A toy's gearbox needs a gear that drives in normal running and slips when a child holds the wheels. It is the sliding half of that clutch.

Datum: its face toward the nylon driven half.
- Input: 12-tooth pinion, module 0.5, 20 degrees, shifted out by 0.3 module, centre distance 11.44 mm. Its teeth reach from 3.5 mm behind the datum to 2 mm ahead.
- Reduction 34:12; about 750 rpm.
- Seat: steel shaft, 2.6 mm.
- Driven half: four dogs at 90 degrees, from 2 to 4 mm radius, 0.55 mm high, flanks at 30 degrees.
- Spring behind: 3.4 mm across, 7.9 mm free, 0.54 N/mm, standing on a collar 6.6 mm behind the datum.
- It carries 7 mN m without slipping: the motor's 0.7 mN m, geared up 34:8 and 34:12, less about a sixth for friction.
- Greased, closed box; 100,000 a year.

A 34-tooth wheel, 2 mm thick, gives the reduction and sets the spring at 4.6 mm. Four grooves in the face take the dogs. They are 0.57 mm deep, so the flanks carry and not the crests. A spring 7.9 mm free presses with only 1.8 N there. With 10 degrees of friction, slip would start at about 1.8 N × 3 mm × tan 40° = 4.5 mN m, well below the 7 that running takes; the little that drag adds does not close the gap, and the toy would not drive. So the spring's designer is asked for one 11.5 mm free instead of 7.9, at the same width and rate: at 4.6 mm it presses with 6.9 mm × 0.54 N/mm = 3.7 N, and slip starts at about 3.7 N × 3 mm × tan 40° = 9.3 mN m, a third above running. Slip loads its 0.3 mm music wire to about half its strength, so it is pressed solid once before fitting, to keep its length afterwards. This gear takes the longer spring as it is.

To slip, the gear must move back 0.55 mm along its shaft and through its mesh. The tooth force is then only 9.3 mN m / 8.5 mm = 1.1 N, so it hardly hinders that. The input pinion is long enough to stay in mesh.

Acetal slides well on steel and on nylon dogs. Teeth, grooves and the 2.75 mm bore all form in one half of the mould, which keeps them concentric, with the gate on the flat face.

CAD program (FreeCAD, mm):

```python
"""Clutch gear. The sliding half of the clutch: the light tooth force at its large radius hardly drags on it.
z = 0 is its flat face, toward the spring; the datum, the face with the grooves, lies at z = 2."""

import math
import FreeCAD as App
import Part
from FreeCAD import Vector

MODULE, SHIFT, BACKLASH = 0.5, 0.3, 0.07
GEAR_PLAY = 0.15
MOTOR_TEETH = 8
WHEEL_TEETH = 34
CLUTCH_X = dict(start=-22.4, collar=-17.4, spring=-16.6, wheel=-12, dog=-10, teeth=-8.9, face=-2.5, boss=10.5, end=14.5)
CLUTCH_SEAT_D = 2.6
DOGS, DOG_R, DOG_H, DOG_RAMP = 4, (2, 4), 0.55, 30


def slope(degrees):
    return math.tan(math.radians(degrees))


def ridges(count, r0, r1, high, ramp):
    """Radial ridges that stand on z = 0, evenly spaced, with flanks that rise at the angle ramp."""
    foot = 0.15 + (high + 0.1) / slope(ramp)
    corners = [(-foot, -0.1), (foot, -0.1), (0.15, high), (-0.15, high), (-foot, -0.1)]
    profile = Part.Face(Part.makePolygon([Vector(r0, y, z) for y, z in corners]))
    ridge = profile.extrude(Vector(r1 - r0, 0, 0))
    return [ridge.rotated(Vector(0, 0, 0), Vector(0, 0, 1), 360 * k / count) for k in range(count)]


def gear_face(teeth):
    """Involute teeth of 20 degrees, the first along x; pinions are shifted out and wheels in."""
    pitch, shift = MODULE * teeth / 2, SHIFT if teeth < 17 else -SHIFT
    base = pitch * math.cos(math.radians(20))
    root = pitch + MODULE * (shift - (1.25 if teeth == MOTOR_TEETH else 1.35))
    tip = pitch + MODULE * (shift + (0.8 if teeth < 17 else 1))

    def involute(r):
        angle = math.acos(min(base / r, 1))
        return math.tan(angle) - angle

    def half(r):
        return (MODULE * (math.pi / 2 + 2 * shift * slope(20)) - BACKLASH) / (2 * pitch) + involute(pitch) - involute(r)

    def at(r, way, tooth):
        angle = 2 * math.pi * tooth / teeth + way * half(r)
        return Vector(r * math.cos(angle), r * math.sin(angle), 0)

    low = max(base, root)
    radii = [low, (low + tip) / 2, tip]
    edges = []
    for k in range(teeth):
        if root < base:
            edges.append(Part.makeLine(at(root, -1, k), at(base, -1, k)))
        edges.append(Part.Arc(*[at(r, -1, k) for r in radii]).toShape())
        edges.append(Part.makeLine(at(tip, -1, k), at(tip, 1, k)))
        edges.append(Part.Arc(*[at(r, 1, k) for r in reversed(radii)]).toShape())
        if root < base:
            edges.append(Part.makeLine(at(base, 1, k), at(root, 1, k)))
        edges.append(Part.makeLine(at(root, 1, k), at(root, -1, k + 1)))
    return Part.Face(Part.Wire(edges))


thick = CLUTCH_X["dog"] - CLUTCH_X["wheel"]
gear = gear_face(WHEEL_TEETH).extrude(Vector(0, 0, thick))
flip = App.Placement(Vector(0, 0, thick), App.Rotation(Vector(1, 0, 0), 180))
for groove in ridges(DOGS, DOG_R[0] - 0.2, DOG_R[1] + 0.2, DOG_H + 0.02, DOG_RAMP):
    gear = gear.cut(groove.transformed(flip.toMatrix()))
gear = gear.cut(Part.makeCylinder((CLUTCH_SEAT_D + GEAR_PLAY) / 2, thick + 2, Vector(0, 0, -1)))

result = gear
Part.show(result)
```
